Two posts on a robot's turret, 3,000 a year, each hold a soft buffer ring that a lug on the swinging arm strikes from the side. The ring has a 20 mm bore, is 40 mm outside and ends 20 mm above the turret's faced boss; the lug, its edge rounded by 3 mm, sweeps from 4 mm above that face upwards, and the boss is cast aluminium, 44 mm across and at least 40 mm deep. The drive can press with 15 kN, a runaway with up to 55 kN, and afterwards the post must still be sound and allow a new ring.

The ring is meant to give way; the post is not. At 55 kN, acting about 9.5 mm above the ring's seat, a 20 mm stem sees 55,000 × 9.5 / 790 = 660 MPa. That calls for 42CrMo4, bought quenched and tempered, and for a test, since bar over 40 mm is sure only to 650 MPa.

Aluminium threads shouldn't take shear, so the post has a 28 mm spigot, 13.5 mm long, that fits a bore in the boss: 55 kN over 616 mm² is 89 MPa. A collar of 40 mm diameter bears on the boss's face, and an M16 thread below the spigot pulls it down. Together they take the tilt.

The collar is 3.5 mm thick, which keeps it just below the lug, and has two flats 36 mm apart for a thin spanner. The stem is 0.05 over the ring's bore, for a press fit.

Thread, spigot and collar are turned in one chucking, so that the collar seats square; the flats are milled.

CAD program (FreeCAD, mm):

```python
"""Buffer post, drawn upright with its thread down. The boss's face is at z = 46 (J2_BOSS)."""

import FreeCAD as App
import Part
from FreeCAD import Vector

PLAY = 0.03


def stepped(z0, steps, edge):
    """Steps (diameter, up to z) from z0, with a chamfer on every edge that stands out."""
    points, z = [], z0
    for k, (d, end) in enumerate(steps):
        rises = [(d - steps[j][0]) / 2 if 0 <= j < len(steps) else 9 for j in (k - 1, k + 1)]
        a, b = [max(0, min(edge, rise / 2)) for rise in rises]
        if a:
            points.append((d / 2 - a, z))
        points += [(d / 2, z + a), (d / 2, end - b)]
        if b:
            points.append((d / 2 - b, end))
        z = end
    return points


def spun(points):
    """Points (radius, z) revolved about z."""
    profile = Part.makePolygon([Vector(0, r, z) for r, z in points + points[:1]])
    return Part.Face(profile).revolve(Vector(0, 0, 0), Vector(0, 0, 1), 360)


BUFFER_D = 40
BUFFER_HIGH = 20
J2_BOSS = 46
POST_STEM = 20
POST_FLATS = 36
POST_COLLAR = J2_BOSS + 3.5
POST_SPIGOT = 28
POST_FLOOR = 32
POST_THREAD_D = 16
POST_THREAD_START = 7
POST_THREAD_END = 28.5
BUFFER_POST = stepped(POST_THREAD_START, [
    (POST_THREAD_D, POST_THREAD_END),
    (13.2, POST_FLOOR + 0.5),
    (POST_SPIGOT - PLAY, J2_BOSS),
    (BUFFER_D, POST_COLLAR),
    (POST_STEM + 0.05, J2_BOSS + BUFFER_HIGH),
], edge=1)

blank = spun(BUFFER_POST + [(0, J2_BOSS + BUFFER_HIGH), (0, POST_THREAD_START)])

# spanner flats
floor = J2_BOSS - 0.5
cuts = [Part.makeBox(30, 14, POST_COLLAR - floor, Vector(-15, y, floor))
        for y in (POST_FLATS / 2, -POST_FLATS / 2 - 14)]

result = blank.cut(cuts).removeSplitter()
Part.show(result)
```
